We need the visible front of a drive tray's handle. It must let cooling air through and give the thumb a place to push.

The handle's metal skeleton has top and bottom plates 22 apart. Measured in mm from the tray's centre (x), front face (y) and mid-height (z), two cross bars lie behind this part, y = 0.6 to 3: one from x = -20.8 to -14.3, the other from x = 36 to 46.3. The first is cut through from x = -20.8 to -16.5 over the middle 8.6 of its height. The bars may be drilled. Space between them is free back to y = 8, where a duct leads to a honeycomb centred at x = 11.

The front may reach y = -1.7 and span x = -23.4 to 51.4. Leave at least 500 mm² open to air. The thumb presses near x = -19 with up to 30 N, and the bar behind takes it. A flat place about 10 mm square is wanted for a capacity sticker. V-0 plastic; 200,000 a year.

The metal behind carries the thumb's load, so this can be a light PC-ABS V0 moulding. It has only to bridge the 8.6 gap in the bar, where it is 1.45 thick. With the thumb's 30 N spread over the gap, a strip 4.3 wide sees 30 x 8.6 / 8 / (4.3 x 1.45² / 6) = 21 MPa, under half of the plastic's yield of about 50 MPa.

Air sets the middle. A funnel narrows from 47.6 x 17.6 at the front to 38 x 16.8 at y = 7.6, delivering air close to the duct. Two dividers, 1.5 thick, make three windows and leave (38 - 3) x 16.8 = 588 mm². They start well behind the front, where the funnel is wider.

The face is 21.8 high, so it drops between the plates with 0.1 at each edge. Three 2 mm stakes pass through the bars and are melted to 3.4 heads. Two sit one above the other at the thumb end and one at the pivot end, which stops the face from rocking.

A shallow recess marks the thumb pad. Another, 10.2 square and 0.25 deep, takes the sticker, with a small dimple in its middle.

The part in CadQuery (millimetres):

```python
"""Lever face."""

import cadquery as cq

LEVER_X = (-23.4, 51.4)
LEVER_FRONT = -1.7
LEVER_PART = 0.6
CORNER_X, HEEL_Y, PLATE_IN = 48.6, 2, 11
BAR_Y = 3
STUDS, STUD_D, STUD_HEAD = [(-17.8, -7), (-17.8, 7), (40.8, 0)], 2, (3.4, 0.6)
MOUTH_X, MOUTH, THROAT, THROAT_Y = 10.6, (47.6, 17.6), (38, 16.8), 7.6
DIVIDER_PITCH, DIVIDER_Y, FIELD_HALF, FIELD_Y, THUMB_X = 13, 4, 9.6, -1.1, -14.8


def across(y, x=0):
    """A workplane at depth y, with the tray's x and z as its axes; its normal points to the front."""
    return cq.Workplane("XZ", origin=(x, y, 0))


def funnel(wall=0, start=FIELD_Y):
    """The lever's air way from start to its throat, grown by wall."""
    share = (start - FIELD_Y) / (THROAT_Y - FIELD_Y)
    w, h = (a + (b - a) * share for a, b in zip(MOUTH, THROAT))
    return (
        across(start, MOUTH_X)
        .rect(w + 2.4 * wall, h + 2 * wall)
        .workplane(offset=start - THROAT_Y)
        .rect(THROAT[0] + 2.4 * wall, THROAT[1] + 2 * wall)
        .loft()
    )


x0, x1, front, half = LEVER_X[0] + 0.3, LEVER_X[1] - 0.2, LEVER_FRONT + 0.3, PLATE_IN - 0.1
badge_x, badge = STUDS[2][0], 5.1

face = (
    cq.Workplane("XY")
    .polyline([
        (x0, LEVER_PART), (x0 + 0.05, front), (CORNER_X, front), (x1, LEVER_PART),
        (x1, HEEL_Y - 0.4), (CORNER_X - 0.6, HEEL_Y), (CORNER_X - 0.8, LEVER_PART),
    ])
    .close()
    .extrude(half, both=True)
)
face = face.edges("|Z").edges("<Y").edges(">X").fillet(1)
face = face.edges("|Z").edges("<Y").edges("<X").fillet(0.5)

field = (
    cq.Workplane("ZX", origin=((x0 - 1 + x1) / 2, LEVER_FRONT, 0))
    .rect(2 * FIELD_HALF, x1 - x0 + 1)
    .extrude(FIELD_Y - LEVER_FRONT, taper=10)
)
face = face.cut(field)

# Thumb pad, and the recess for the capacity sticker with its dimple
thumb_pad = (
    across(FIELD_Y, (x0 - 1 + THUMB_X) / 2)
    .rect(THUMB_X - x0 + 1, 2 * FIELD_HALF - 1)
    .extrude(-0.25)
    .edges("|Y").edges(">X").fillet(1)
)
sticker = (
    across(FIELD_Y, badge_x)
    .rect(2 * badge, 2 * badge)
    .extrude(-0.25)
    .edges("|Y").edges("<X").edges("<Z").chamfer(1.5)
    .edges("|Y").edges(">X or >Z").fillet(0.5)
)
dimple = across(FIELD_Y, badge_x).circle(0.9).extrude(-0.65)
face = face.cut(thumb_pad).cut(sticker).cut(dimple)

# Three air windows
face = face.union(funnel(1.3, LEVER_PART)).cut(funnel())
dividers = (
    across(THROAT_Y, MOUTH_X)
    .pushPoints([(-DIVIDER_PITCH / 2, 0), (DIVIDER_PITCH / 2, 0)])
    .rect(1.5, MOUTH[1] + 0.6)
    .extrude(THROAT_Y - DIVIDER_Y, taper=1)
)
face = face.union(dividers)

# Heat stakes through the lever's bars
pegs = across(LEVER_PART).pushPoints(STUDS).circle(STUD_D / 2).extrude(LEVER_PART - BAR_Y)
heads = across(BAR_Y).pushPoints(STUDS).circle(STUD_HEAD[0] / 2).extrude(-STUD_HEAD[1])
face = face.union(pegs).union(heads)

result = face
```
